The bow of a 1,000 kg rack carrier rests on two swivel casters that share one rocking beam. Design the beam. Datum: the ground under its pivot, y across the vehicle, z up.

- Pivot: a welded-in boss of 42 mm diameter at z 70, axis along the vehicle.
- Casters hang from 108 mm long plates centred at y ±150, with their top faces at z 115. With both on the floor, each carries 1.9 kN in steady travel and up to 3.8 kN under braking, and its wheel trails 25 mm in any direction. As they swivel, the wheels sweep a radius of 72 mm, up to z 75.
- The beam swings 3 degrees each way, then must land flat on rubber pads. These are 56 mm long, centred at y ±258, with their tops at z 41.
- Frame ribs 8 mm thick pass under it at y ±58, up to z 58.
- Free height: z 33 to 160. Free width: y ±300.
- 300 a year, indoors.

One flat profile does all of this, so I laser-cut it from 20 mm S355 and bore only the pivot hole, 42.1 mm for the boss.

The weakest section is just inboard of the caster plates, at y 88, where the beam is 31 mm deep. With the wheel trailing outward, the load acts 87 mm away: 3.8 kN × 87 = 330 N·m, or about 103 MPa. It is worse when a high sill lifts one caster past the 3 degrees, so that it carries the load of both: 7.6 kN if the vehicle brakes just then. The pad under the far toe, which meets it around y 248, then pushes up with 7.6 kN × 175 / 248 = 5.4 kN, 160 mm from the weak section on that side: 860 N·m, or about 268 MPa, against a yield of 345. In steady travel it is half of that. That is why it is S355 and why the top rises to z 146 toward the middle.

Beyond each caster a toe reaches down to about z 54. Its face slopes 3 degrees, so it lies flat on the pad at the end of the swing instead of cutting in with an edge.

Notches at z 66 pass over the ribs. They leave 8 mm when level and more than 4 at full swing. Corners are rounded to 6 mm.

CAD program (CadQuery, mm):

```python
"""Caster beam, drawn flat: x runs across the vehicle, y up from the ground under the pivot, and z through the thickness."""

import math
import cadquery as cq

SKIRT_Z = 25
BASE_T = 8
BASE_TOP = SKIRT_Z + BASE_T
LEAD_IN = 0.5
ROCKER_T = 20
PIVOT_Z = 70
SWING = 3
BOSS_D = 42
WELD_PLAY = 0.1
STOP_PAD = (56, 24, 8)


def stop_face(far):
    """The height, so far from a pivot, of a face that lies flat on its pad at the end of the swing."""
    return PIVOT_Z - (PIVOT_Z - BASE_TOP - STOP_PAD[2]) / math.cos(math.radians(SWING)) + far * math.tan(math.radians(SWING))


BELLY = (22, 39)
RIB_NOTCH_Z = 66
CASTER_H = 105
CASTER_PLATE_T = 10
ARM_FOOT_Z = CASTER_H + CASTER_PLATE_T
BEAM_HALF = [BELLY, (42, RIB_NOTCH_Z), (68, RIB_NOTCH_Z), (88, ARM_FOOT_Z), (226, ARM_FOOT_Z), *[(far, stop_face(far)) for far in (226, 272)], (244, 133), (90, 146)]

result = (
    cq.Workplane("XY")
    .polyline(BEAM_HALF + [(-y, z) for y, z in BEAM_HALF[::-1]])
    .close()
    .extrude(ROCKER_T)
    .edges("|Z")
    .fillet(6)
    .faces(">Z")
    .workplane(origin=(0, PIVOT_Z, 0))
    .hole(BOSS_D + WELD_PLAY)
    .faces(">Z")
    .edges(cq.selectors.RadiusNthSelector(-1))
    .chamfer(LEAD_IN)
)
```
